A hydraulic chuck is joined to the lathe's draw tube by a nut that turns freely but can't leave the chuck. Tubes vary, with threads up to M62 x 2, so the customer must be able to finish the nut to suit. The chuck's clear hole is 53 mm.

Depths from the chuck's face: the part in front has its rear face at 47 and a 67.4 mm bore that runs forward to 44.7. A ring behind has a 72.2 mm recess with its floor at 52.2, then a 68.1 mm bore to 62. The nut's rear face belongs at 64.

A key comes from the front through a 57 mm bore. A sprung 3 mm ball in the ring presses inward at depth 55.5 and should hold the setting. The tube pulls with 22 kN. Quantity: 500 a year.

Since the customer cuts the thread, the nut must stay machinable yet carry 22 kN. Toughened 42CrMo4 at about 30 HRC does both. It is turned from bar and supplied with a 20 mm pilot hole.

A flange 72 mm across and 5 mm thick sits between the two neighbours with 0.2 mm of float. The body behind it is 68 mm in diameter. With an M62 thread, 3 mm of wall remains between the ball grooves: 22000/(π/4·(68² − 62²)) ≈ 36 MPa. A 62.5 mm relief at the front end of the thread gives the tool its run-out.

The front opening is 53 mm. Two 8 mm wide slots cross the front face, and a key through the 57 mm bore takes hold of 2 mm at each side.

Twelve grooves, 0.45 mm deep, receive the ball. Their flanks stay under 40°, so it can climb out when the nut is turned by hand. With a 2 mm pitch, one click is 0.17 mm.

The model, in CadQuery:

```python
"""Draw nut."""

import cadquery as cq

JAWS = 3
SECTOR = 180 / JAWS  # from a jaw to the middle between two jaws
THROUGH_HOLE = 53
GAP = 0.3  # small chamfers that break the edges of the flange and the front opening
EDGE = 0.5  # lead-in chamfers
BODY_L = 81
RECESS_DEEP = 6
RECESS_Z = RECESS_DEEP - BODY_L
WEDGE_REAR = -47
NUT_D, NUT_L, NUT_REAR = 68, 19, RECESS_Z + 11
NUT_FRONT = NUT_REAR + NUT_L
NUT_PILOT, NUT_CHAMFER = 20, 1.5  # blank, to be bored and threaded for the draw tube up to M62 x 2
NUT_FLOOR, RUNOUT_D, RUNOUT_W = -50, 62.5, 2.5
FLANGE_D, FLANGE_T, NOSE_D = 72, 5, 67
KEY_W, KEY_DEEP, KEY_ANGLE = 8, 3.5, 30
CLICKS, CLICK_D, CLICK_DEEP, CLICK_L = 12, 4, 0.45, 10.5  # grooves for the detent ball, whose flanks stay under 40 degrees
DETENT_ANGLE = SECTOR

outside, flange, nose, pilot, mouth = NUT_D / 2, FLANGE_D / 2, NOSE_D / 2, NUT_PILOT / 2, THROUGH_HOLE / 2
back = WEDGE_REAR - FLANGE_T
nut = (
    cq.Workplane("XZ")
    .polyline([
        (mouth + GAP, NUT_FRONT), (nose - EDGE, NUT_FRONT), (nose, NUT_FRONT - EDGE), (nose, WEDGE_REAR),
        (flange - GAP, WEDGE_REAR), (flange, WEDGE_REAR - GAP), (flange, back + GAP), (flange - GAP, back),
        (outside, back), (outside, NUT_REAR + EDGE), (outside - EDGE, NUT_REAR),
        (pilot + EDGE, NUT_REAR), (pilot, NUT_REAR + EDGE),
        (pilot, NUT_FLOOR - NUT_CHAMFER), (pilot + NUT_CHAMFER, NUT_FLOOR),
        (RUNOUT_D / 2, NUT_FLOOR), (RUNOUT_D / 2, NUT_FLOOR + RUNOUT_W),
        (mouth, NUT_FLOOR + RUNOUT_W), (mouth, NUT_FRONT - GAP),
    ])
    .close()
    .revolve(360, (0, 0), (0, 1))
)

# Slots for the fitting key
key_slots = (
    cq.Workplane("XY", origin=(0, 0, NUT_FRONT))
    .transformed(rotate=(0, 0, KEY_ANGLE))
    .rect(2 * FLANGE_D, KEY_W)
    .extrude(-KEY_DEEP)
)
nut = nut.cut(key_slots)

# Grooves for the detent ball
grooves = (
    cq.Workplane("XY", origin=(0, 0, NUT_REAR))
    .polarArray(outside - CLICK_DEEP + CLICK_D / 2, DETENT_ANGLE, 360, CLICKS)
    .circle(CLICK_D / 2)
    .extrude(CLICK_L)
)
nut = nut.cut(grooves)

result = nut
```
